- Pivot between a crank and a link in a hand-worked mop wringer.
- Datum: the crank's inner face, distances outward.
- Crank: steel plate from 0 to 8 mm, with a drilled 8.2 mm hole. The pin must not turn or work loose in it.
- Link: 4 mm plate with an 8.3 mm hole, from 8.3 to 12.3 mm. It turns on the pin, greased, and must be removable.
- Room: 3 mm inside the datum and 16 mm outside it.
- Load: 650 N across the pin at the link, 50,000 times.
- Damp, behind a cover.
- Four in each wringer, so 20,000 a year.

At 20,000 a year a headed pin wastes less steel than one turned from 13 mm bar. It is cold-heading steel C10C, headed in one blow.

The head is 13 mm across and 2.5 thick, inside the 3 mm of room. It stops the pin against the crank's inner face as it is pressed in. The neck is knurled to 8.5 mm for the 8.2 mm hole, to hold the pin without a weld or thread. A drill commonly cuts 0.1 mm over its size, and a knurl of 8.28 mm would then sit 0.02 mm loose; one of 8.5 mm still has 0.2 mm of bite in an 8.3 mm hole. The knurl stops 0.3 mm short of the crank's outer face, where it could touch the link.

Beyond it the pin is 8 mm, with 0.3 mm of play in the link. The load acts 2.6 mm from the neck: 650 x 2.6 / 50.3 = 34 MPa.

A groove at 12.6 mm, cut on the lathe, takes an E-clip and leaves the link 0.6 mm of end play. The pin ends at 14.8 mm with a chamfer. Zinc plating protects it.

The part in CadQuery (millimetres):

```python
"""Crank pin."""

import cadquery as cq

CHEEK_Y = 100
BUSH_T = 1
BUSH_SEAT = 5
END_PLAY = 1  # the shaft's end play at each crank
CRANK_T = 8
LINK_T = 4
PIN, PIN_HEAD, PIN_HEAD_T, PIN_END, PLAY = 8, 13, 2.5, 1.5, 0.3
PIN_SEAT, KNURL_TIGHT = 8.2, 0.3  # the crank pin's knurled neck is pressed into a drilled hole, which may be 0.1 oversize
E_GROOVE = 6
E_CLIP_T = 0.7
CRANK_Y = CHEEK_Y + BUSH_SEAT + BUSH_T + END_PLAY
LINK_Y = CRANK_Y + CRANK_T + PLAY
E_CLIP_Y = LINK_Y + LINK_T + PLAY
ROD_END = E_CLIP_Y + E_CLIP_T + PIN_END
PIN_GROOVE_AT = E_CLIP_Y - CRANK_Y
PIN_LONG = ROD_END - CRANK_Y
PIN_NECK, PIN_NECK_LONG = PIN_SEAT + KNURL_TIGHT, CRANK_T - PLAY

head = cq.Workplane("XY").circle(PIN_HEAD / 2).extrude(-PIN_HEAD_T)
neck = cq.Workplane("XY").circle(PIN_NECK / 2).extrude(PIN_NECK_LONG)
shank = cq.Workplane("XY").circle(PIN / 2).extrude(PIN_LONG).faces(">Z").edges().chamfer(0.5)
groove = (
    cq.Workplane("XY", origin=(0, 0, PIN_GROOVE_AT))
    .circle(PIN_HEAD / 2)
    .circle(E_GROOVE / 2)
    .extrude(E_CLIP_T + 0.1)
)

result = head.union(neck).union(shank).cut(groove)
```
